Oil at up to 110 bar drives this piston 13 mm down a honed 70 mm barrel, and it pushes the output rod of a tool release cylinder. Depths are from the barrel's top end, where the piston's face rests against a block. The block has a recess 48 mm across and 7 mm high in the middle.

- Rod: 39.9 mm shoulder at 13 mm deep, then a 35 mm pilot 6 mm long, an O-ring neck of 3.15 mm, and M34 x 1.5 up to 6 mm above the datum.
- Return spring: 56 mm outside, 50.5 mm long at rest, standing 63.5 mm deep.
- End stop: a ring, 70 x 58 mm, 61 mm deep.
- Barrel slot: 7.2 mm wide, 30.9 to 60.1 mm deep. Two 7 mm sleeves with M4 screws run in it, 35 and 43 mm deep, their inner ends 34 mm from the axis.
- Bought: U-cup 60 x 70 x 6, wear band 70 x 67 x 4.

Yearly need: 1,500.

The piston is a cup turned from C45 bar: a 13 mm crown that takes the oil, and a skirt that houses the spring and ends the stroke. The skirt reaches 48 mm down, so it lands on the stop after 13 mm.

Oil on the ring outside the pilot gives 11 x π/4 x (70² - 35²) = 31.7 kN. It passes to the rod's shoulder over about 208 mm², at 153 MPa, which the steel carries. The thread lifts the rod, and holds it against 10.6 kN of oil pressure when the skirt meets its stop with no drawbar below.

With the crown alone the thread would be 3.9 mm long. A 46 mm hub, 6 mm high, uses the block's recess and makes it 9.9 mm. Two flats on the hub, 41 mm across, take a spanner.

The U-cup sits 2.5 to 9 mm deep. The wear band ends at 16.5 mm, so at full stroke it is still 1.4 mm above the slot and never crosses its edge.

The spring room is 58 mm across. Milled seats of 7.1 mm locate the sleeves, with M4 threads through the 5 mm of wall behind them.

The part in build123d (millimetres):

```python
"""Oil piston."""

import math
from build123d import *

STROKE = 13
OIL_BORE = 70
EDGE = 0.5
RAMP_L, RAMP_ANGLE = 2, 20  # on each edge that a seal is pushed over
RAMP = RAMP_L * math.tan(math.radians(RAMP_ANGLE))
SPIGOT_H = 2.5
BAND_T, BAND_W = 1.5, 4  # wear bands
OIL_BARREL_L = 63.5
OIL_PISTON_D = OIL_BORE - 0.4
OIL_PISTON_L = OIL_BARREL_L - SPIGOT_H - STROKE
CROWN_T, HUB_D, HUB_H, HUB_AF = 13, 46, 6, 41
PILOT_D = 35
PILOT_L = 6
ROD_THREAD = 34
NECK_W = 3.15
OIL_SEAL_ID = 60
OIL_SEAL_W = 6.5
OIL_SEAL_Z = -9
OIL_BAND_Z = -16.5
SPRING_ROOM = 58
PINS_Z = (-43, -35)
PIN_L = 8.5
PIN_SEAT = 34
PIN_SEAT_D = 7.1
UP, DOWN = (Align.CENTER, Align.CENTER, Align.MIN), (Align.CENTER, Align.CENTER, Align.MAX)
X = Vector(1, 0, 0)
Z = Vector(0, 0, 1)


def facing(point, way):
    """A place whose z axis points along way."""
    return Plane(origin=point, z_dir=way).location


def disc(d, z, h, mode=Mode.ADD):
    with Locations((0, 0, z)):
        Cylinder(d / 2, h, align=UP, mode=mode)


def bore(d, z, h):
    disc(d, z, h, Mode.SUBTRACT)


def groove(root, z, w):
    """A groove round the outside, from z upward."""
    bore(2 * root, z, w)
    disc(root, z, w)


def bevel(size, *rims):
    """Chamfers the round edges given as (diameter, height)."""
    circles = edges().filter_by(GeomType.CIRCLE)
    chamfer([e for e in circles for d, z in rims if abs(e.radius - d / 2) < 1e-3 and (e.arc_center - Z * z).length < 1e-3], size)


def ramp(d, z, way):
    """The lead-in for a seal at the mouth of a bore that opens along way."""
    with Locations(facing((0, 0, z), way)):
        Cone(d / 2, d / 2 + RAMP, RAMP_L, align=DOWN, mode=Mode.SUBTRACT)


def spanner_flats(across, z, h):
    """Two spanner flats, from z upward."""
    with Locations((across, 0, z), (-across, 0, z)):
        Box(across, 2 * across, h, align=UP, mode=Mode.SUBTRACT)


with BuildPart() as piston:
    disc(OIL_PISTON_D, -OIL_PISTON_L, OIL_PISTON_L)
    disc(HUB_D, 0, HUB_H)
    groove(OIL_SEAL_ID, OIL_SEAL_Z, OIL_SEAL_W)
    groove(OIL_BORE - 2 * BAND_T, OIL_BAND_Z, BAND_W)
    Hole(ROD_THREAD / 2)
    bore(SPRING_ROOM, -OIL_PISTON_L, OIL_PISTON_L - CROWN_T)
    bore(PILOT_D, -CROWN_T, PILOT_L + NECK_W)
    ramp(PILOT_D, -CROWN_T, -Z)
    bevel(EDGE, (OIL_PISTON_D, 0), (OIL_PISTON_D, -OIL_PISTON_L), (SPRING_ROOM, -OIL_PISTON_L), (HUB_D, HUB_H))
    spanner_flats(HUB_AF, 0, HUB_H)
    with Locations(*[facing((PIN_SEAT, 0, z), X) for z in PINS_Z]):
        bore(PIN_SEAT_D, 0, PIN_L)
        bore(4, -CROWN_T, CROWN_T)

result = piston.part
```
